- Job: close a service window in the side of a robot's base, and open again for the battery behind it.
- The window is 68 × 32 mm. A foam seal lies round it in a recess of 77.5 × 41.5 mm and is pressed down until the plate touches metal.
- The base offers a flat seat with four M4 threads, 82 × 44 mm apart and centred on the window.
- On one of the two sides a battery of 12 g in a self-adhesive clip hangs on the plate's inner face, so that face must be flat and smooth.
- Hosed down, and touched by hands; it shouldn't need paint.
- 2,000 a year are needed.

Nothing here needs more than a flat sheet. Stainless 304 stands the water bare, and a scratch doesn't start to rust as it would on painted steel.

At 2 mm the sheet stays flat enough over soft foam between screws 82 mm apart, and it still gives the button heads a firm seat. The outline is 96 × 58 mm: the screw pattern plus 7 mm to each edge. It covers the seal's recess by 9 mm at the ends and 8 mm along the sides, so metal bears on metal all round.

The corners are rounded to 4 mm. A laser cuts outline and four 4.5 mm holes in one go, and tumbling takes off the burr that a hand would find. The inside has no features, so the clip can be stuck on directly.

CAD program (CadQuery, mm):

```python
"""Side plate."""

import cadquery as cq

CLEAR = {2.5: 2.9, 3: 3.4, 4: 4.5, 5: 5.5, 6: 6.6, 8: 9, 12: 14}
SIDE_PLATE = (96, 58)
PLATE = 2
PLATE_MARGIN = 7

plate = (
    cq.Workplane("XY")
    .rect(*SIDE_PLATE)
    .extrude(PLATE)
    .edges("|Z")
    .fillet(4)
    .faces(">Z")
    .workplane(origin=(0, 0, PLATE))
    .rect(*(size - 2 * PLATE_MARGIN for size in SIDE_PLATE), forConstruction=True)
    .vertices()
    .hole(CLEAR[4])
)

result = plate
```
